- Last gear of a toy rover's side drive. It turns the axle, runs in the chassis wall and carries a wheel that a child pulls off and pushes on.
- Datum: axle centre; z = 0 is 0.3 outside the chassis wall, outward positive (mm).
- Wall: 7.25 bore, z −0.3 to −4.3. Behind it a fork, 1.2 thick at z −5.3 with a 5.9 gap, must hold the part endways.
- Axle: steel hexagon, 3 across flats, reaching out to z 18.9; fixed in this part for good.
- Driving gear: module 1, 24 teeth, centres 32, backlash 0.2; teeth z 1.1 to 5.7, back flange z 0 to 1.1.
- Wheel: inner face z 13.7; square socket 4.6 with 1 corner radius, widening to 4.76 near its mouth and 5.06 at the face, and opening into a catch at z 24.0.
- Torque: 0.4 N m. Dry floors, greased teeth.
- 100,000 a year, two in each rover.

Gear, bearing and wheel mount share one axis, so one acetal moulding replaces three parts and their fits. Acetal slides in the wall, and its snaps spring back after many wheel changes.

- The gear has 40 teeth at z 1.7 to 6.3 and an outer flange of radius 21.1, which keeps the driving gear in line. A 1.4 mm disc and six ribs join it to the hub.
- The journal is 7 mm across, 0.25 mm under its bore, with a 5.6 mm neck for the fork.
- A spacer 9 mm across runs out to z 13.6, where the wheel rests.
- The square peg narrows from 4.65 mm near its root to 4.52 mm, in step with the socket. It is solid for 6.3 mm, then splits into two prongs 0.95 mm thick with 0.4 mm barbs. Their outer slopes lead in gently and the back ones are steeper, yet still let go by hand.
- The hexagon hole is 0.06 mm under the steel over its outer 7.5 mm, where it grips; from there it widens inward, to 3.3 mm across flats. The steel runs 5.3 mm into the peg and stiffens its root.

The part in CadQuery (millimetres):

```python
"""Axle gear."""

from math import acos, cos, degrees, pi, radians, sin, tan
import cadquery as cq

RIB = 1.1
DRAFT, SLIM = 1, 0.6  # degrees: walls; bosses, ribs and bores
GRIP = 0.06  # interference of a push fit in plastic
LONG_LAND = 7.5  # straight length of a seat in acetal or PA6; the rest of it has draft
MODULE = 1
BIG_TEETH = 40
BACKLASH = 0.2
SIDE_Y = 42
GEAR_Y = 42.3
WHEEL_Y = 56
TEETH_TOP, FLANGE_FOOT, FLANGE_TOP, BACK_FLANGE_T = 5.7, 6.3, 7.5, 1.1
BIG_RIM_R = 16.8
PAD = 4  # wall thickness round pins and journals
NECK_DEPTH = 0.7
NECK_W = 2
NECK_COLLAR = 1.3
AXLE_AF = 3
AXLE_HALF = 61.2
JOURNAL_D, HUB_D = 7, 9
PEG, PEG_CORNER = 4.6, 1  # wide enough for a wall round the axle
PEG_SOLID, PEG_CATCH, PEG_L, PRONG_T, PRONG_W, BARB = 6.3, 10.3, 12.1, 0.95, 2.4, 0.4  # the peg's barbed prongs


def polar(r, angle):
    return r * cos(radians(angle)), r * sin(radians(angle))


def lean(height, draft=DRAFT):
    return abs(height) * tan(radians(draft))


def gear_blank(z0, z1, module, teeth):
    """A 20 degree spur gear with a tooth on +x."""
    pressure, pitch_r = radians(20), module * teeth / 2
    base = pitch_r * cos(pressure)
    tip, root = pitch_r + module, pitch_r - module * 1.25

    def half(r):
        roll = acos(min(base / r, 1))
        on_pitch = (pi / 2 - BACKLASH / 2 / module) / teeth
        return degrees(on_pitch + tan(pressure) - pressure - tan(roll) + roll)

    middle, pitch = (root + tip) / 2, 360 / teeth
    outline = cq.Workplane("XY", origin=(0, 0, z0)).moveTo(*polar(root, -half(root)))
    for k in range(teeth):
        at = pitch * k
        outline = (
            outline.threePointArc(polar(middle, at - half(middle)), polar(tip, at - half(tip)))
            .lineTo(*polar(tip, at + half(tip)))
            .threePointArc(polar(middle, at + half(middle)), polar(root, at + half(root)))
            .threePointArc(polar(root, at + pitch / 2), polar(root, at + pitch - half(root)))
        )
    return outline.close().extrude(z1 - z0)


BIG_FLANGE_R = MODULE * BIG_TEETH / 2 + 1.1
IDLER_BACK = BACK_FLANGE_T + FLANGE_FOOT - TEETH_TOP
HUB_L, JOURNAL_L = WHEEL_Y - GEAR_Y - 0.1, GEAR_Y - SIDE_Y + PAD + NECK_W + NECK_COLLAR

# Necked journal and spacer
r, hub, inside = JOURNAL_D / 2, HUB_D / 2, SIDE_Y - GEAR_Y - PAD
body = (
    cq.Workplane("XZ")
    .polyline([
        (0, -JOURNAL_L), (r - 0.3, -JOURNAL_L), (r, -JOURNAL_L + 0.3), (r, inside - NECK_W),
        (r - NECK_DEPTH, inside - NECK_W), (r - NECK_DEPTH, inside), (r, inside),
        (r, 0), (hub + 0.15, 0), (hub, HUB_L), (0, HUB_L),
    ])
    .close()
    .revolve(360, (0, 0, 0), (0, 1, 0))
)

# Square peg
flat, catch = PEG / 2 - 0.04, PEG_CATCH + 0.25


def peg_section(z, grow):
    side = 2 * (flat + grow)
    section = cq.Sketch().rect(side, side).vertices().fillet(PEG_CORNER + grow).reset()
    return section.moved(cq.Location(cq.Vector(0, 0, HUB_L + z)))


peg = (
    cq.Workplane("XY")
    .placeSketch(peg_section(0, 0.3), peg_section(0.25, lean(PEG_SOLID, SLIM)), peg_section(PEG_SOLID, 0))
    .loft(ruled=True)
)

# The barbs lead in at 20 degrees and let go at 55
prong = (
    cq.Workplane("XZ", origin=(0, 0, HUB_L))
    .polyline([
        (flat - PRONG_T, PEG_SOLID), (flat, PEG_SOLID), (flat, catch), (flat + BARB, catch + lean(BARB, 35)),
        (flat + BARB - lean(PEG_L - catch - lean(BARB, 35), 20), PEG_L), (flat - PRONG_T, PEG_L),
    ])
    .close()
    .extrude(PRONG_W / 2, both=True)
)

# Hexagon hole for the axle: lead-in, draft, then the land at its floor
floor = AXLE_HALF - GEAR_Y
relief = floor + JOURNAL_L - LONG_LAND - 0.2
flats = AXLE_AF - GRIP
mouth_flats = flats + 2 * lean(relief, SLIM)
hole = (
    cq.Workplane("XY", origin=(0, 0, -JOURNAL_L))
    .polygon(6, (mouth_flats + 2 * 0.2) / cos(pi / 6))
    .workplane(offset=0.2)
    .polygon(6, mouth_flats / cos(pi / 6))
    .workplane(offset=relief)
    .polygon(6, flats / cos(pi / 6))
    .workplane(offset=LONG_LAND)
    .polygon(6, flats / cos(pi / 6))
    .loft(ruled=True)
)

flange = (
    cq.Workplane("XY", origin=(0, 0, FLANGE_FOOT))
    .circle(BIG_FLANGE_R)
    .extrude(FLANGE_TOP - FLANGE_FOOT)
    .faces(">Z")
    .edges()
    .chamfer(0.3)
)
recess = (
    cq.Workplane("XY", origin=(0, 0, IDLER_BACK))
    .circle(BIG_RIM_R + 0.3)
    .extrude(FLANGE_FOOT - 0.2 - IDLER_BACK, taper=SLIM)
)
boss = cq.Workplane("XY").circle(HUB_D / 2 + 0.2).extrude(FLANGE_FOOT, taper=-SLIM)

rib_l, rib_h = BIG_RIM_R + 1 - 3.5, FLANGE_FOOT - 3
rib = (
    cq.Workplane("XY", origin=(3.5 + rib_l / 2, 0, FLANGE_FOOT))
    .rect(rib_l, RIB)
    .workplane(offset=-rib_h)
    .rect(rib_l - 2 * lean(rib_h), RIB - 2 * lean(rib_h))
    .loft(ruled=True)
)

gear = (
    gear_blank(IDLER_BACK, FLANGE_FOOT, MODULE, BIG_TEETH)
    .union(flange)
    .cut(recess)
    .union(body)
    .union(peg)
    .union(prong)
    .union(prong.mirror("YZ"))
    .union(boss)
)
for k in range(6):
    gear = gear.union(rib.rotate((0, 0, 0), (0, 0, 1), 60 * k))

result = gear.cut(hole)
```
